In a 48 V electrical box, one conductor spreads the positive supply from a contactor to three users. All four have M8 posts of equal height in one straight line. Distances are from the cart's middle.

- Contactor at -165 feeds it.
- Motor controllers at -325 and 325: 110 A each, double for short pulls.
- Steering fuses at -437: 46 A.
- Other live bars have their nearest edges 32.5 mm above and below the line of posts. Keep at least 10 mm of air.
- The box is closed and has no fan, so the conductor should hardly warm up.
- The contact faces must stay good for years without care.
- 40 a year.

The posts stand in line and level, so a flat copper bar joins them all with one bolt each. Cables would need two lugs for every link and more room.

The heaviest stretch runs from the contactor to the left, with 110 + 46 = 156 A. I choose 25 x 5 mm. The full section then carries 1.2 A per mm2, and the 80 mm2 beside a hole about 2. Even at a double pull it is 3.3 there, which is mild for a short time.

At 25 mm wide the bar leaves 20 mm of air to its neighbours. It is 787 long with round ends, and the 9 mm holes have 8 mm of metal around them, enough for an M8 head to bear on.

Laser cutting gives the whole outline. Tin plating keeps the contact faces from oxidising.

The model, in CadQuery:

```python
"""Plus bar."""

import cadquery as cq

BAR_W = 25
BAR_T = 5
CONTROLLER_A = 325
CONTACTOR_A = -165
STEER_FUSE_A = -437
CLEAR = {3: 3.2, 5: 5.5, 6: 6.6, 8: 9, 10: 11, 12: 13.5, 16: 17.5, 20: 22}
holes = (STEER_FUSE_A, -CONTROLLER_A, CONTACTOR_A, CONTROLLER_A)
thickness = BAR_T
hole = CLEAR[8]

result = (
    cq.Workplane("XY", origin=((max(holes) + min(holes)) / 2, 0, -thickness / 2))
    .slot2D(max(holes) - min(holes) + BAR_W, BAR_W)
    .extrude(thickness)
    .faces(">Z")
    .workplane(origin=(0, 0, 0))
    .pushPoints([(x, 0) for x in holes])
    .hole(hole)
)
```
